In a robot's belt drive, this shaft hangs from two 6902 ball bearings (15 x 28 x 7) and carries two pulleys side by side on its lower end. Heights count from the lower bearing's underside: the bearings lie at 0 to 7 and 22 to 29 mm, their housing ends at -1.5, and the pulleys, both with 15 mm bores and keyways for one 5 x 5 x 36 key, fill -2.5 to -30.5 and -30.5 to -42.5, where an end washer with an M6 screw closes the stack. The belts pull with 800 N at -16.5 and, the opposite way, 380 N at -38.5, the first of them alone during setting; 12 N m passes from pulley to pulley at up to 420 rpm, and 300 shafts are needed a year.

The worst bending comes while only the first belt is tight: 800 N x 20 mm = 16 N m at the middle of the lower bearing, or 48 MPa in a 15 mm shaft. C45 carries that without heat treatment, so the shaft is turned and only the bearing journal is ground. A grinding wheel can't finish a sharp corner: it would leave a step or a radius beside the collar, and the lower bearing's own corner clears only 0.3 mm. The journal therefore has a relief groove there, 2 mm wide and 0.2 deep, so that the lower bearing seats squarely. At the groove's upper end, 800 N x 18.5 mm = 14.8 N m bends a 14.6 mm shaft, which is again 48 MPa; even three times that at the groove's corners, 145 MPa, is within what untreated C45 carries.

The belts pull from fixed directions while the shaft turns, which would make a loose inner ring creep. The journal is therefore 15.01 mm, a light press. The pulley end is 14.97, so that pulleys slide on.

A collar of 19 mm, 2.5 thick, separates the two. The lower bearing rests on its upper side, and the pulleys are clamped against its lower side, 1 mm clear of the housing. The shaft ends 0.5 mm short of the stack, so the washer presses on the pulleys and not on the shaft. The keyway runs out at that end, and the key is laid in before the pulleys slide on. A circlip groove above the upper bearing holds the shaft up.

The part in FreeCAD (millimetres):

```python
"""Idler shaft. Its z = 0 lies 16 mm above the lower bearing's underside."""

import FreeCAD as App
import Part
from FreeCAD import Vector

PITCH = {3: 0.5, 4: 0.7, 5: 0.8, 6: 1, 8: 1.25, 10: 1.5, 12: 1.75}
LEAD_IN = 0.5  # chamfer at every seat and spigot
FIT = 0.03
IDLER_D = 15
IDLER_COLLAR_D = 19
IDLER_KEY = 5
IDLER_KEY_L = 36
IDLER_KEY_SEAT = 3
IDLER_BEARING_H = 7
IDLER_BEARING_ZS = (-16, 6)
IDLER_END = -58
IDLER_COLLAR_Z = -18.5
IDLER_TOP = 16
IDLER_THREAD = 14
BEARING_PRESS = 0.01
IDLER_RELIEF = 2, 0.2  # width and depth of the groove beside the collar, where the grinding wheel runs out
CLIP_Z = IDLER_BEARING_ZS[1] + IDLER_BEARING_H
SHAFT_GROOVE = (14.3, 1.1)


def bore(shape, place, direction, diameter, depth):
    return shape.cut(Part.makeCylinder(diameter / 2, depth, place, direction))


def drilled_for(thread, depth):
    return depth + 3 * PITCH[thread]


def tapped(shape, place, direction, thread, depth):
    """A blind thread and its tap drill's hole."""
    shape = bore(shape, place, direction, thread, depth)
    return bore(shape, place, direction, thread - PITCH[thread], drilled_for(thread, depth))


def turned(profile):
    """Revolves (radius, height) points about z."""
    points = [Vector(r, 0, z) for r, z in profile]
    face = Part.Face(Part.makePolygon(points + points[:1]))
    return face.revolve(Vector(0, 0, 0), Vector(0, 0, 1), 360)


def idler_shaft_profile():
    c, r, collar = LEAD_IN, IDLER_D / 2, IDLER_COLLAR_D / 2
    journal = r + BEARING_PRESS / 2
    (width, depth), shoulder = IDLER_RELIEF, IDLER_BEARING_ZS[0]
    upper = [(journal - c, IDLER_TOP), (journal, IDLER_TOP - c), (journal, shoulder + width), (journal - depth, shoulder + width), (journal - depth, shoulder), (collar, shoulder)]
    lower = [(r - FIT / 2 - c, IDLER_END), (r - FIT / 2, IDLER_END + c), (r - FIT / 2, IDLER_COLLAR_Z), (collar, IDLER_COLLAR_Z)]
    return upper, lower


IDLER_KEYWAY = IDLER_END + IDLER_KEY_L / 2, IDLER_KEY_L + IDLER_KEY  # middle and length; it runs out of the shaft's end


def keyway():
    x, w = IDLER_D / 2 - IDLER_KEY_SEAT, IDLER_KEY / 2
    middle, length = IDLER_KEYWAY
    bottom, top = middle - length / 2, middle + length / 2
    a, b = Vector(x, -w, bottom), Vector(x, -w, top - w)
    c, d = Vector(x, w, top - w), Vector(x, w, bottom)
    outline = Part.Wire([
        Part.LineSegment(a, b).toShape(),
        Part.Arc(b, Vector(x, 0, top), c).toShape(),
        Part.LineSegment(c, d).toShape(),
        Part.LineSegment(d, a).toShape(),
    ])
    return Part.Face(outline).extrude(Vector(IDLER_KEY, 0, 0))


upper, lower = idler_shaft_profile()
shaft = turned([(0, IDLER_TOP), *upper, *lower[::-1], (0, IDLER_END)])
shaft = shaft.cut(turned([(SHAFT_GROOVE[0] / 2, CLIP_Z), (IDLER_D, CLIP_Z), (IDLER_D, CLIP_Z + SHAFT_GROOVE[1]), (SHAFT_GROOVE[0] / 2, CLIP_Z + SHAFT_GROOVE[1])]))
shaft = shaft.cut(keyway())
shaft = tapped(shaft, Vector(0, 0, IDLER_END), Vector(0, 0, 1), 6, IDLER_THREAD)

result = shaft.removeSplitter()
Part.show(result)
```
